Please design the bottom of a sealed crawler body for wet drains; 200 a year. Datum: centre of its outer face, y lengthwise, z up.

- Side plates bear at x ±22. M3 screws at z 4, y ±15.28, ±45.83, ±76.39, ±106.94; 3 mm dowels at z 4, y −122.5 and 115.5. They are sealed on, yet must come off for repair.
- End plates bear at y ±132.5, on 3 mm pins at x ±10, z 3.
- A battery passes through a 27.6 x 90 opening in the middle. Its cover fixes from below with M3 at x ±19, y 0 and ±30.56.
- On top, at z 8: a battery cradle on 2 mm feet, held down by M3 posts at (±17, ±39.5), and 12 mm rubber bushes on M3 screws at (15.4, −70.5) and (−15.4, 63.5), each loaded with 38 N.
- Two gearboxes, 22 wide on the centre line, reach down to z 6 near both ends.

The cradle and the bushes stand at z 8, but the gearboxes reach down to z 6, so I take 8 mm flat bar in 6061-T6 and mill a channel 26 mm wide, leaving a 2 mm skin. Two set-ups do it, and the holes in the edges are drilled in a jig.

At each end the channel stops at a sill 7 mm long and 5.5 mm high. It carries metal over the 3 mm pins and still clears the gearbox by 0.5 mm. Beside the bushes the channel narrows to 18 mm, so that each 12 mm bush stands wholly on the full thickness.

All threads are blind, because a through hole would let water in. The side screws' core holes are 6.6 mm deep, which leaves 1.6 mm to the battery opening at full diameter. The cover's screws stand midway between the side screws, so the holes don't meet. Four notches, 2 mm deep in the lower edges, take a lever for removing the side plates.

The model, in CadQuery:

```python
"""Floor. Outer face on z = 0."""

import cadquery as cq

CORE = {2: 1.6, 3: 2.5, 4: 3.3}
M3_TAP, M3_DRILL = 5.8, 6.6  # blind M3 holes: depth of thread and of core hole
SHORT_THREAD = (5.3, 6.2)  # the same, down into the upper face
WHEELBASE = 238
BODY_L = 285
BODY_W = 50
FRONT_Y = -20
MID_Y = FRONT_Y + BODY_L / 2
SIDE_T = 3
FRAME_W = BODY_W - 2 * SIDE_T
RAIL_T = 8
SKIN_T = 2
END_T = 10
INNER_L = BODY_L - 2 * END_T
PIN_D = 3
PIN_HOLE = 4.5
PIN_X = 10
PIN_Z = 3
SILL_L = 7
SILL_T = 5.5
CHANNEL_W = 26
POCKET_R = 3.2
FLOOR_R = 5.2
WAIST_W, WAIST_L = 18, 14  # the floor's channel narrows where the rubber bushes stand
PRY_L, PRY_W, PRY_IN, PRY_H = 14, 6, 1.5, 2  # notches under the floor, to lever a side plate off its sealant
SIDE_SCREWS = 10
SIDE_PITCH = (BODY_L - END_T) / (SIDE_SCREWS - 1)
SCREW_YS = [(k - (SIDE_SCREWS - 1) / 2) * SIDE_PITCH for k in range(SIDE_SCREWS)]  # from the body's middle
PRY_AT = [(s * (FRAME_W / 2 + PRY_W / 2 - PRY_IN), k * SIDE_PITCH) for s in (-1, 1) for k in (-3, 3)]
AXLE_YS = (-MID_Y, WHEELBASE - MID_Y)
DOWEL_IN = 5
DOWEL_PILOT = 2.8
DOWEL_HOLE = 2.98
MOUTH_W = 27.6
MOUTH_L = 90
HATCH_SCREWS = [(x, k * SIDE_PITCH) for x in (-19, 19) for k in (-1, 0, 1)]
MOUNT_SCREW = (15.4, 52)
POSTS = [(x, y) for x in (-17, 17) for y in (-39.5, 39.5)]


def bore(body, places, d, depth):
    """A hole that goes down from each of the places."""
    return body.cut(places.circle(d / 2).extrude(-depth))


def tapped(body, places, size, depth=M3_TAP, drilled=M3_DRILL):
    """A blind thread at each of the places, with its core hole."""
    return bore(bore(body, places, size, depth), places, CORE[size], drilled)


def panel(width, span, radius, z=0):
    """A rounded block from z upwards, centred in x, from span[0] to span[1] in y."""
    return (
        cq.Workplane("XY", origin=(0, sum(span) / 2, z))
        .rect(width, span[1] - span[0])
        .extrude(RAIL_T)
        .edges("|Z")
        .fillet(radius)
    )


def side_holes(s, ys):
    """Places along one long side, which faces outwards."""
    plane = cq.Plane((s * FRAME_W / 2, 0, RAIL_T / 2), (0, 1, 0), (s, 0, 0))
    return cq.Workplane(plane).pushPoints([(y, 0) for y in ys])


def pin_holes(s):
    """In the floor's ends."""
    plane = cq.Plane((0, s * INNER_L / 2, PIN_Z), (1, 0, 0), (0, s, 0))
    return cq.Workplane(plane).pushPoints([(-PIN_X, 0), (PIN_X, 0)])


def mount_screw_places():
    return [(way * MOUNT_SCREW[0], axle + way * MOUNT_SCREW[1]) for axle, way in zip(AXLE_YS, (1, -1))]


def floor_wells(end, z):
    """The floor's channel, in three lengths between the two waists; it runs out to this far from the middle."""
    (_, front), (_, rear) = mount_screw_places()
    half = WAIST_L / 2
    spans = ((-end, front - half), (front + half, rear - half), (rear + half, end))
    return [panel(CHANNEL_W, span, FLOOR_R, z) for span in spans]


def floor_waist():
    return panel(WAIST_W, (SILL_L - INNER_L / 2, INNER_L / 2 - SILL_L), FLOOR_R, SKIN_T)


def mouth():
    """The battery's opening in the floor."""
    return panel(MOUTH_W, (-MOUTH_L / 2, MOUTH_L / 2), POCKET_R)


def pry_notches():
    return cq.Workplane("XY").pushPoints(PRY_AT).slot2D(PRY_L, PRY_W, 90).extrude(PRY_H)


part = cq.Workplane("XY").box(FRAME_W, INNER_L, RAIL_T, centered=(True, True, False))
for well in floor_wells(BODY_L / 2, SILL_T):
    part = part.cut(well)
for well in (*floor_wells(INNER_L / 2 - SILL_L, SKIN_T), floor_waist()):
    part = part.cut(well)
part = part.cut(mouth()).cut(pry_notches())

for s in (-1, 1):
    part = tapped(part, side_holes(s, SCREW_YS[1:-1]), 3)
    part = bore(part, side_holes(s, AXLE_YS), DOWEL_HOLE, DOWEL_IN)
    part = bore(part, side_holes(s, AXLE_YS), DOWEL_PILOT, DOWEL_IN + 0.6)
    part = bore(part, pin_holes(s), PIN_D, PIN_HOLE)

underside = cq.Workplane(cq.Plane((0, 0, 0), (1, 0, 0), (0, 0, -1)))
part = tapped(part, underside.pushPoints([(x, -y) for x, y in HATCH_SCREWS]), 3)

upper_face = cq.Workplane("XY", origin=(0, 0, RAIL_T))
part = tapped(part, upper_face.pushPoints(mount_screw_places() + POSTS), 3, *SHORT_THREAD)

result = part
```
